The tool flange of a welding robot turns in a thin crossed roller bearing, 50 x 66 x 8 mm, set in an aluminium case. Something must hold the bearing's outer ring in its seat.
- The outer ring stands 0.1 mm proud of the case's face around it.
- Round the bearing the case is open to 81 mm diameter; the face between 66 and 81 mm is solid metal.
- The flange, 55 mm in diameter here, turns in the middle.
- A gear turns 7 mm in front of the bearing's face.
- The tilting drive can load the joint with up to 44 N m.
- Grease inside; the bearing may need changing.
- 40 a year.

A flat ring does this. It is laser cut from 3 mm mild steel, tumbled and zinc plated.

The outside is 80 mm, to drop into the 81 mm opening. The bore is 61 mm: it overlaps the outer ring by 2.5 mm all round and clears the turning flange by 3 mm. Because the bearing stands 0.1 mm proud, the ring touches it before it touches the case, so the screws always clamp.

Six M3 button heads sit on a 73 mm circle, in the solid metal. Ring and heads together are 4.65 mm high, which leaves more than 2 mm to the gear. Across the 66 mm bearing, 44 N m is about 670 N at the edge; six screws at only 1 kN each hold that easily.

The part in CadQuery (millimetres):

```python
"""Clamp ring. Holds the outer ring of the bearing of axis 6."""

import cadquery as cq

CLEARANCE = 3.4  # M3
thickness = 3

result = (
    cq.Workplane("XY")
    .circle(80 / 2)
    .circle(61 / 2)
    .extrude(thickness)
    .cut(
        cq.Workplane("XY")
        .polarArray(73 / 2, 30, 360, 6)
        .circle(CLEARANCE / 2)
        .extrude(thickness)
    )
)
```
